To draw water through its filters and press itself onto walls, a pool robot needs a rotor that lifts 17 m³/h straight up a round duct. It turns at 2,800 rpm, anticlockwise seen from above, on a motor of 0.3 N m. Heights count from the top of the motor's housing. The 8 mm shaft ends at 36 mm; a flat, 3 mm from its axis, runs down 21 mm from the end, and the end has an M4 thread. A shaft seal's boss reaches up to 8 mm. The duct begins at 16 mm, is 62.9 mm across there and narrows by 1 mm at most; a grille closes it at 62.5 mm. Leaf scraps and sand pass through. 5,000 a year are needed.

The duct and a slim hub leave about 2,900 mm². Moving 17 m³/h through that means 1.6 m/s. Blades that rise 15 mm over 100° have a pitch of 54 mm, which at 2,800 rpm is 2.5 m/s without slip. The flow needs 64% of that, a fair allowance for slip and filter drag, to be tested.

Three blades of 100° cover 300° of the circle, so none overlaps the next and two mould halves can part along them without slides. The lower half reaches up to 35 mm under the blades and the upper half down to 22 mm over them, so between these heights the hub is straight, 14.8 mm across, and it tapers only beyond. A hub that was widest at 29 mm up and narrowed both ways would catch both halves: each would have to drag past about 0.1 mm a side, too much for nylon with glass. The straight stretch has no draft, but it is short and shrinks away from the steel. Few blades also let leaf scraps through. They are 2.4 mm thick along the axis.

The rotor is 60.6 mm across and clears the duct by about 1 mm. Nylon with 30% glass swells a little in water, but this gap allows it, and the glass keeps the blades stiff.

The hub's D-shaped bore grips the shaft over its last 7 mm, and a screw in the shaft's end holds it.

The model, in FreeCAD:

```python
"""Impeller. Z is up, along the shaft; the top of the motor's housing lies at Z = 190."""

import FreeCAD as App
import Part
from FreeCAD import Vector
import math

PRESS, LAND = 0.06, 7  # interference of a centring seat on the diameter, and its straight length; a bead, shoulder or screw holds the part
PUMP_SHAFT_D = 8
PUMP_FLAT = 3
PUMP_END = 226
IMPELLER_R, BLADES, BLADE_SWEEP, BLADE_LOW, BLADE_RISE, BLADE = 30.3, 3, 100, 211, 15, 2.4

ORIGIN, Z_AXIS = Vector(0, 0, 0), Vector(0, 0, 1)


def polygon(corners):
    """A closed outline through corners (x, z) in the XZ plane."""
    points = [Vector(x, 0, z) for x, z in corners]
    return Part.makePolygon(points + points[:1])


def turned(profile):
    """A profile of (r, z) revolved about Z."""
    return Part.Face(polygon(profile)).revolve(ORIGIN, Z_AXIS, 360)


def around(solid, count, first=0):
    return [solid.rotated(ORIGIN, Z_AXIS, first + 360 * k / count) for k in range(count)]


def d_shape(d, flat, z):
    """The outline of a shaft with one flat."""
    r = d / 2
    y = math.sqrt(r**2 - flat**2)
    a, b = Vector(flat, y, z), Vector(flat, -y, z)
    return Part.Wire([Part.Arc(a, Vector(-r, 0, z), b).toShape(), Part.LineSegment(b, a).toShape()])


def d_bore(d, flat, start, end):
    """A bore for a shaft with one flat: it tapers up to a land that grips."""
    sections = [d_shape(d + 2 * play, flat + play, z) for play, z in ((0.35, start), (0.2, end - LAND - 0.5), (-PRESS / 2, end - LAND))]
    land = Part.Face(d_shape(d - PRESS, flat - PRESS / 2, end - LAND)).extrude(Vector(0, 0, LAND))
    return Part.makeLoft(sections, True, True).fuse(land)


def blade(inner, outer, start, end, under, over):
    """A piece of a helical sheet between two angles of a blade; under and over are measured from its middle."""
    sections = []
    for k in range(7):
        angle = start + (end - start) * k / 6
        z = BLADE_LOW + BLADE_RISE * (1 - angle / BLADE_SWEEP)
        section = polygon([(inner, z - under), (outer, z - under), (outer, z + over), (inner, z + over)])
        sections.append(section.rotated(ORIGIN, Z_AXIS, angle))
    return Part.makeLoft(sections, True, False, False, 8)


# the hub is straight along the blades, where both mould halves form it, and tapers only beyond
hub = turned([(0, BLADE_LOW - 5), (7.2, BLADE_LOW - 5), (7.4, BLADE_LOW + 1), (7.4, BLADE_LOW + BLADE_RISE - 1), (7.2, PUMP_END + 3), (0, PUMP_END + 3)])
hub = hub.makeFillet(1.5, [e for e in hub.Edges if e.BoundBox.ZMin > PUMP_END + 2.9])

impeller = hub.fuse(around(blade(6, IMPELLER_R, 0, BLADE_SWEEP, BLADE / 2, BLADE / 2), BLADES)).removeSplitter()
impeller = impeller.cut(d_bore(PUMP_SHAFT_D, PUMP_FLAT, BLADE_LOW - 5, PUMP_END))
impeller = impeller.cut(Part.makeCylinder(4.3 / 2, 3, Vector(0, 0, PUMP_END)))

result = impeller.removeSplitter()
Part.show(result)
```
